The control console of a furnace is a folded 2 mm skin, open at both ends and at the back. Design the piece that closes an end and holds the console to the base.

Datum: the plane of the base's front edge, at the console's underside. The skin's inner faces are at heights 2 and 273 mm; its front leans back, its inner face running from 115.7 mm forward at the bottom to 82.5 mm at the top. The inner bends have 2 mm radii. The piece is welded inside the skin's end and should not stand out past it.

A guide plate on the base lies 2 mm inside the skin's end. The console slides on from the front, so your piece must pass outside that plate. M5 screws enter nuts in it, 25 mm forward, at heights 37.5 and 237.5. One side can carry 200 N, up to 118 mm forward. 600 a year.

Only 2 mm lies between the end of the skin and the guide plate, and the piece has to slide through there. It is therefore 1.5 mm DC01, which leaves 0.5 mm for paint and for ends that are not quite square.

The outline follows the skin's inner faces, so the edges meet for a weld all along. The two front corners have 2 mm radii, to sit in the bends. At the back it stops 0.5 mm short of the base's edge, which leaves room for paint.

Two 5.5 mm holes take the M5 screws with a little play. 200 N at 118 mm forward loads each by 100 N downward and, 93 mm out from screws 200 mm apart, by 93 N fore and aft: 137 N together. On 5 × 1.5 mm of sheet that is 18 MPa, so the thin sheet is no weakness.

It is flat and the same on both faces. One laser-cut blank, without a bend, closes either end.

The part in CadQuery (millimetres):

```python
"""Console cheek, thin enough to slide past the outside of the guide plate.

Drawn flat: X runs back from the base's front edge, Y up from the console's underside.
"""

import math
import cadquery as cq

THIN = 1.5
THICK = 2
RELIEF = 0.5
CLEAR = {3: 3.4, 4: 4.5, 5: 5.5, 6: 6.6, 8: 9}
BASE_H = 275
NOSE, SLOPE = 118, 7
CONSOLE_SCREW_Y, CONSOLE_SCREW_PITCH = -25, 200


def console_outline(inset):
    """The console from the side, inset from its outer faces."""
    lean = math.radians(SLOPE)
    front = [(-NOSE + inset / math.cos(lean) + z * math.tan(lean), z) for z in (inset, BASE_H - inset)]
    return [(-RELIEF, inset), *front, (-RELIEF, BASE_H - inset)]


cheek = (
    cq.Workplane("XY")
    .polyline(console_outline(THICK))
    .close()
    .extrude(THIN)
    .edges("|Z")
    .edges("not >X")
    .fillet(THICK)
    .faces(">Z")
    .workplane(origin=(CONSOLE_SCREW_Y, BASE_H / 2, 0))
    .rarray(1, CONSOLE_SCREW_PITCH, 1, 2)
    .hole(CLEAR[5])
)

result = cheek
```
